Dust must stay out of the gap between a robotic palm and its moving thumb. Design the flexible seal; 20 a year.

Datum: the palm's outer face at the opening, with the axis pointing to the thumb.

- Palm end: a 34 mm round hole in a 2 mm wall, reachable only from outside.
- Thumb end: a spigot 37 mm across and 2 mm long, whose shoulder is 25 mm from the datum at rest. At its free end is a bead 38.6 mm across and 0.9 mm wide. The thumb's surface behind it is 40 mm across.

The thumb swings 72° about an upright axis 4 mm behind the datum and bends 60° about a level one 17 mm in front of it. On one side the span then grows to 39 mm; on the other it may close until 5.6 mm is left for the seal between the palm and its cuff on the spigot. The motor has little torque to spare for bending the seal. The seal must go on and come off by hand, without glue.

Span and stiffness pull against each other: the wall must be long enough for 39 mm, yet fold into 5.6 mm. Four folds have eight walls, and at 0.7 mm each they stack to exactly 5.6 mm. Unrolled they measure about 49 mm, so the long side opens without stretching. Thin silicone bends easily, which spares the motor.

The crests are 40 to 43 mm across. The roots start at 30 mm and widen toward the thumb to meet the cuff. Rounded folds avoid a sharp crease that would crack.

At the palm a lip reaches 1.5 mm past the hole's edge behind the wall and is tucked in from outside. At the thumb the cuff is 0.8 mm smaller than the spigot, has a groove for the bead, and is 40 mm outside to run level with the thumb.

It is pressed between two halves round a mandrel. To come off, the 28.6 mm inner roots stretch over 41.8 mm, by 46 %, which silicone allows.

The part in OpenSCAD (millimetres):

```openscad
// Thumb bellows.

$fn = 180;

SPIGOT_R = [17, 18.5];  // carries the bellows' cuff
SPIGOT_L = 2;
BEAD = [0.8, 0.9];  // high and wide
BELLOWS_L = 25;
BELLOWS_WALL = 0.7;
BAND = [20, 2.3];
FOLD_PITCH = 5.55;
FOLD_GAP = 1.1;
FOLD_CRESTS = [21.6, 20.5, 20.2, 20.2];
FOLD_ROOTS = [15, 15, 16.3, 18.9];
MOUTH_R = 17;
BELLOWS_LIP = [1.4, 1.3];
CUFF_STRETCH = 0.4;
SHELL_WALL = 2;

ARC_STEPS = 12;  // segments in each quarter-round fillet

t = BELLOWS_WALL;
gap = FOLD_GAP / 2;
neck = MOUTH_R + 0.1;
cuff = SPIGOT_R[1] - CUFF_STRETCH;
lip = BELLOWS_LIP[0];
lip_t = BELLOWS_LIP[1];
back = -SHELL_WALL - 0.1;
groove = BELLOWS_L - SPIGOT_L;
groove_r = SPIGOT_R[1] + BEAD[0] - 0.1;
band = BELLOWS_L - BAND[1];
last = len(FOLD_CRESTS) - 1;

function xy(c) = [c[0], c[1]];
function unit(v) = v / norm(v);
function fold_start(k) = k * FOLD_PITCH + gap;
function fold_end(k) = (k + 1) * FOLD_PITCH - gap;
function root_before(k) = k == 0 ? neck : FOLD_ROOTS[k - 1];

// Quarter-round of radius r at the square corner p, between its neighbours a and b.
function fillet(a, p, b, r) =
    let (u = unit(a - p), w = unit(b - p), centre = p + r * (u + w))
    [for (i = [0:ARC_STEPS])
        let (angle = 90 * i / ARC_STEPS)
        centre - r * (w * cos(angle) + u * sin(angle))];

// A closed outline through corners [u, v] or [u, v, fillet radius].
module outline(corners) {
    n = len(corners);
    polygon([for (i = [0:n - 1])
        let (c = corners[i])
        each len(c) == 3
            ? fillet(xy(corners[(i + n - 1) % n]), xy(c), xy(corners[(i + 1) % n]), c[2])
            : [c]]);
}

// Outside and inside of the wall, as corners [radius, z, fillet]: the lip behind the palm shell,
// four free folds, and the cuff with its groove for the bead.
outer = concat(
    [[neck - 0.6, back - lip_t], [neck + lip, back - 0.4], [neck + lip, back], [neck, back]],
    [for (k = [0:last])
        let (z0 = fold_start(k), z1 = fold_end(k), crest = FOLD_CRESTS[k])
        each [
            [root_before(k), z0, 0.5],
            [crest, z0, 2.1],
            [crest, z1, k == last ? 0.8 : 2.1],
            [FOLD_ROOTS[k], z1, k == last ? 0.3 : 0.5]
        ]],
    [[FOLD_ROOTS[last], band - 0.4, 0.2], [BAND[0], band - 0.4, 0.5], [BAND[0], BELLOWS_L]]
);

inner = concat(
    [[neck - 1, back - lip_t]],
    [for (k = [0:last])
        let (z0 = fold_start(k) + t, z1 = fold_end(k) - t, crest = FOLD_CRESTS[k] - t)
        each [
            [k == 0 ? neck - 1 : root_before(k) - t, z0, 1.2],
            [crest, z0, 1.4],
            [crest, z1, k == last ? 0.3 : 1.4],
            k == last ? [cuff, z1, 0.9] : [FOLD_ROOTS[k] - t, z1, 1.2]
        ]],
    [
        [cuff, groove],
        [groove_r, groove],
        [groove_r, groove + BEAD[1]],
        [cuff, groove + BEAD[1]],
        [cuff, BELLOWS_L]
    ]
);

module thumb_bellows() {
    rotate_extrude()
        outline(concat(outer, [for (i = [len(inner) - 1:-1:0]) inner[i]]));
}

thumb_bellows();
```
